Sixty times a year we need the visible wall of a collar that rides up and down a column between two bellows. Its outer face must follow an outline with corners at (-164, 0), (-138, ±203), (92, ±182) and (244, 0) from the column's axis, rounded by 1050, 60, 400 and 76 mm. Heights count from the arm's centre. The upper bellows' frame ends at 64 and the lower one's at -61; both frames are 10 mm high, lie 2.2 mm inside the outline, and have M4 threads 6 mm from their ends at the middle of the four side flats, which are only about 8 mm long. A carrier plate fits inside at 50.8 to 53.8. The arm passes through the front, 150 mm wide there, and is already in place when the collar comes down from above. The loads are the bellows' weight, about 2 kg each, and knocks.

The arm is already mounted, so a closed ring could not be lowered past it. The band is open in front over its full height: 158 mm, which leaves about 4 mm on each side of the arm.

It is a strip of 1.9 mm DC01, laser cut flat with its holes and then rolled to the outline. The carrier plate is welded inside and keeps the open shape true; both are then powder coated.

The height of 125 mm reaches from the end of one frame to the end of the other, so each frame slips fully inside. With a 1.9 mm wall, the frames have 0.3 mm of room for the coating. Eight holes of 4.5 mm, four near each edge, meet the frames' threads. They lie on the flats, where a screw head seats square.

The model, in CadQuery:

```python
"""Collar band."""

import math
import cadquery as cq

T_SHEET = 1.9
CLEAR = {3: 3.4, 4: 4.5, 5: 5.5, 6: 6.6, 8: 9.0, 10: 11.0, 12: 13.5, 16: 17.5}

COLUMN_PLAN = [(-164, 0, 1050), (-138, -203, 60), (92, -182, 400), (244, 0, 76), (92, 182, 400), (-138, 203, 60)]
COLLAR_Z0, COLLAR_Z1, COLLAR_GAP, COLLAR_FRONT = -61, 64, 79, -102
BAND_SCREWS = (3.5, 5.5, 7.5, 9.5)  # stations on the outline: the middles of its four side flats
FRAME_SCREW = 6


def bends(plan):
    """The start and end of the arc that rounds each corner of a plan."""
    arcs = []
    for k, (x, y, r) in enumerate(plan):
        here = cq.Vector(x, y)
        a = (here - cq.Vector(*plan[k - 1][:2])).normalized()
        b = (cq.Vector(*plan[(k + 1) % len(plan)][:2]) - here).normalized()
        run = r * math.tan(a.getAngle(b) / 2)
        arcs.append((here - a * run, here + b * run))
    return arcs


def outline(plan, z):
    """The closed wire of a plan with its corners rounded."""
    arcs = bends(plan)
    first = arcs[0][1]
    wire = cq.Workplane("XY", origin=(0, 0, z)).moveTo(first.x, first.y)
    for start, end in arcs[1:] + arcs[:1]:
        wire = wire.lineTo(start.x, start.y).tangentArcPoint((end.x, end.y), relative=False)
    return wire.close()


def station(s, z):
    """A plane on a flat of the column's outline whose z points outward."""
    arcs = bends(COLUMN_PLAN)
    k = int(s) // 2
    start, end = arcs[k][1], arcs[(k + 1) % len(arcs)][0]
    along = (end - start).normalized()
    point = start + (end - start) * (s % 1)
    return cq.Plane(origin=(point.x, point.y, z), xDir=(along.x, along.y, 0), normal=(along.y, -along.x, 0))


def band(z0, z1, holes):
    """A strip rolled to the column's outline, with holes [(station, z, diameter)]."""
    strip = outline(COLUMN_PLAN, z0).extrude(z1 - z0)
    strip = strip.cut(outline(COLUMN_PLAN, z0).offset2D(-T_SHEET).extrude(z1 - z0))
    for s, z, d in holes:
        strip = strip.cut(cq.Workplane(station(s, z)).circle(d / 2).extrude(T_SHEET + 1, both=True))
    return strip


def band_screws(*heights):
    return [(s, z, CLEAR[4]) for z in heights for s in BAND_SCREWS]


COLLAR_HOLES = band_screws(COLLAR_Z0 + FRAME_SCREW, COLLAR_Z1 - FRAME_SCREW)

ring = band(COLLAR_Z0, COLLAR_Z1, COLLAR_HOLES)
gap = (
    cq.Workplane("XY", origin=(COLUMN_PLAN[0][0], 0, COLLAR_Z0))
    .box(COLLAR_FRONT - COLUMN_PLAN[0][0], 2 * COLLAR_GAP, COLLAR_Z1 - COLLAR_Z0, centered=(False, True, False))
)

result = ring.cut(gap)
```
